- Female contact for a phase or neutral in a charger's Type 2 socket: 32 A, mated daily by drivers.
- Datum: back of the socket's bore, on the contact's axis; z toward the driver. The socket's rim is at z 38.
- Plug pin: 6 mm. It must touch 12.5 mm below the rim, after earth (10 mm) and before the pilots (15 mm).
- Socket bore: 9.3 mm at z 1.2, narrowing to 8.8 mm at z 25.6, where a lip leaves a 6.6 mm opening. From z 1.2 back to z 0 a rounded lead-in widens to over 10 mm, to let the O-ring in uncut.
- Retainer: closes the bore at z 0, with a 6 mm hole.
- O-ring: 7 × 1.5. Rain that enters the socket must not pass the contact, inside or outside.
- Sprung steel band: 3 mm wide and 0.3 mm thick; it adds grip near the mouth.
- Lead: 6 mm² stranded copper, leaving backward.
- Outdoors, −30 to +40 °C, plus up to 45 K of warming.
- 400,000 a year, four per charger.

Gripping, conducting and sealing all fall to one turned piece. CuCr1Zr conducts nearly like copper but keeps its spring when warm; silver protects the contact face.

- **Fingers:** two crossed slits, 0.6 mm wide and 18.5 mm long, make four. The mouth is 5.7 mm, so a 6 mm pin spreads each by 0.15 mm. Behind it the bore opens to 6.2 mm, so the pin is pinched at the mouth only.
- **Band:** it sits in a shallow groove, 7.2 mm across, behind the mouth. There the section is smallest, about 11.4 mm²: 32 / 11.4 = 2.8 A/mm².
- **Seal:** a 9 mm land carries the O-ring, squeezed to 1.15 mm, or 23%. Between finger bore and wire bore 4.7 mm stays solid, so no water runs through.
- **Hold:** the land rests on the retainer when a plug is pushed in. The 7.6 mm body stops at the 6.6 mm lip when it is pulled out.
- **Length:** 25.5 mm puts the mouth 12.5 mm below the rim.
- **Lead:** crimped in a 5.5 mm tail with a 3.5 mm bore.

CAD program (CadQuery, mm):

```python
"""Power sleeve."""

import cadquery as cq

POWER_SLEEVE = dict(length=25.5, mouth=5.7, body=7.6, seal=7, tail=5.5, wire=3.5, tail_l=10)
SLEEVE_LEAD, SLEEVE_BAND, SLEEVE_FLOOR, RELIEF_D, SLIT_W, SLIT_L = 0.4, 4.5, 5.5, 6.2, 0.6, 18.5
GLAND_Z = 2.2
GLAND_W = 2
LAND_L = 4.4
LAND_H = 1
BAND_D = 7.2
BAND_W = 3
BAND_DROP = 2.4


def turned(points):
    """A solid of revolution about Z from (radius, z) points."""
    return cq.Workplane("XZ").polyline(points).close().revolve(360, (0, 0, 0), (0, 1, 0))


def groove(d, width, z):
    return cq.Workplane("XZ").moveTo(d, z).rect(d, width).revolve(360, (0, 0, 0), (0, 1, 0))


def contact_sleeve(length, mouth, body, seal, tail, wire, tail_l):
    """Crimp barrel, solid land with an O-ring, and fingers that pinch the Type 2 pin at the mouth only"""
    sleeve = (
        cq.Workplane("XY")
        .circle(body / 2)
        .extrude(length)
        .union(cq.Workplane("XY").circle(seal / 2 + LAND_H).extrude(LAND_L))
        .union(cq.Workplane("XY").circle(tail / 2).extrude(-tail_l))
        .cut(groove(seal, GLAND_W, GLAND_Z))
    )

    # drilled wire hole with its point
    wire_bore = turned([
        (0, -tail_l),
        (wire / 2, -tail_l),
        (wire / 2, -2),
        (0, -2 + 0.3 * wire),
    ])

    # pin bore: drill point, relief, pinching band and lead-in
    band_z = length - SLEEVE_BAND
    pin_bore = turned([
        (0, SLEEVE_FLOOR - 0.3 * mouth),
        (mouth / 2, SLEEVE_FLOOR),
        (mouth / 2, SLEEVE_FLOOR + 1),
        (RELIEF_D / 2, SLEEVE_FLOOR + 1),
        (RELIEF_D / 2, band_z),
        (mouth / 2, band_z + 1),
        (mouth / 2, length - SLEEVE_LEAD),
        (mouth / 2 + SLEEVE_LEAD, length),
        (0, length),
    ])
    sleeve = sleeve.cut(wire_bore).cut(pin_bore)

    # four fingers under a spring
    top = cq.Workplane("XY", origin=(0, 0, length))
    return (
        sleeve
        .cut(groove(BAND_D, BAND_W + 0.2, length - BAND_DROP))
        .cut(top.rect(2 * body, SLIT_W).extrude(-SLIT_L))
        .cut(top.rect(SLIT_W, 2 * body).extrude(-SLIT_L))
    )


result = contact_sleeve(**POWER_SLEEVE)
```
